This part joins a rubber tyre to the driven axle of an indoor delivery robot.

1. Datum: the outer face of the wheel's support arm; distances run outward along the axle.
2. The axle ends in a 58 mm flange with its face at 42.5 mm, a 27.96 mm pilot standing 5 mm beyond it, and five M6 threads on a 44 mm circle, 7 mm deep.
3. A fixed bearing hub surrounds the axle: 84 mm in diameter up to 6 mm out, then 58 mm up to 34 mm.
4. The tyre is cured directly on to the part: 136 mm bore, 45 mm wide, from 3.5 to 48.5 mm. Its mould centres on the part's bore.
5. Load: 1,200 N on the tyre, shocks included, and 25 N m of peak torque.
6. The wheel comes off outward with hand tools while the hub stays.
7. Wet indoor floors; 300 a year.

The tyre has to sit over the bearing hub, yet bolt to a flange outside it. That makes the rim a cup: a 136 mm barrel, 45 mm long, closed by a web at its outer end. The hollow is 126 mm across, so it clears the 84 mm hub flange by 21 mm all round, and the cup pulls straight off.

I turn it from 6061-T6 bar. It is light, resists wet floors, and needs no casting pattern for 300 a year. The 28 mm bore locates on the axle's pilot and also centres the tyre mould, so tread and axle share one datum. A small chamfer on the inner side leads it on.

The web is 6 mm thick. The countersinks for five M6 screws take about 3.5 mm of that and leave 2.5 mm of plain hole below. A 12 mm screw then reaches 6 mm into the axle's flange. Peak torque asks 25 / 0.022 / 5 = 227 N of each screw position, which friction under the clamped web can carry. The barrel wall is 5 mm.

The model, in build123d:

```python
"""Wheel rim."""

import math
from build123d import *

PASS = {3: 3.4, 4: 4.5, 5: 5.5, 6: 6.6, 8: 9}  # clearance holes
CASTOR_X = 198
TRACK = 460
WHEEL_W = 45
RIM_D = 136
RIM_WALL = 5
WEB_T = 6
ARM_WEB = 12
ARM_X = CASTOR_X + ARM_WEB / 2
RIM_Z = (TRACK - WHEEL_W) / 2 - ARM_X
WEB_Z = RIM_Z + WHEEL_W - WEB_T
WHEEL_PILOT, WHEEL_PCD, WHEEL_SCREWS = 28, 44, 5


def ring(diameter, count, z=0, start=0):
    turns = [math.radians(start + 360 * k / count) for k in range(count)]
    return [(diameter / 2 * math.cos(a), diameter / 2 * math.sin(a), z) for a in turns]


def outline(points, plane=Plane.XY, r=0):
    with BuildSketch(plane) as sketch:
        Polygon(*points, align=None)
        if r:
            fillet(sketch.vertices(), r)
    return sketch.sketch


def half_section(points):
    """Radius and height of each corner of a turned piece."""
    return outline(points, Plane.XZ)


SINK_6 = 13.5  # countersink for ISO 10642 M6

r, bore, face = RIM_D / 2, WHEEL_PILOT / 2, WEB_Z + WEB_T
with BuildPart() as rim:
    revolve(half_section([(r - RIM_WALL, RIM_Z), (r, RIM_Z), (r, face), (bore, face), (bore, WEB_Z + 0.5), (bore + 0.5, WEB_Z), (r - RIM_WALL, WEB_Z)]), Axis.Z)
    with Locations(*ring(WHEEL_PCD, WHEEL_SCREWS, face)):
        CounterSinkHole(PASS[6] / 2, SINK_6 / 2, WEB_T, 90)

result = rim.part
```
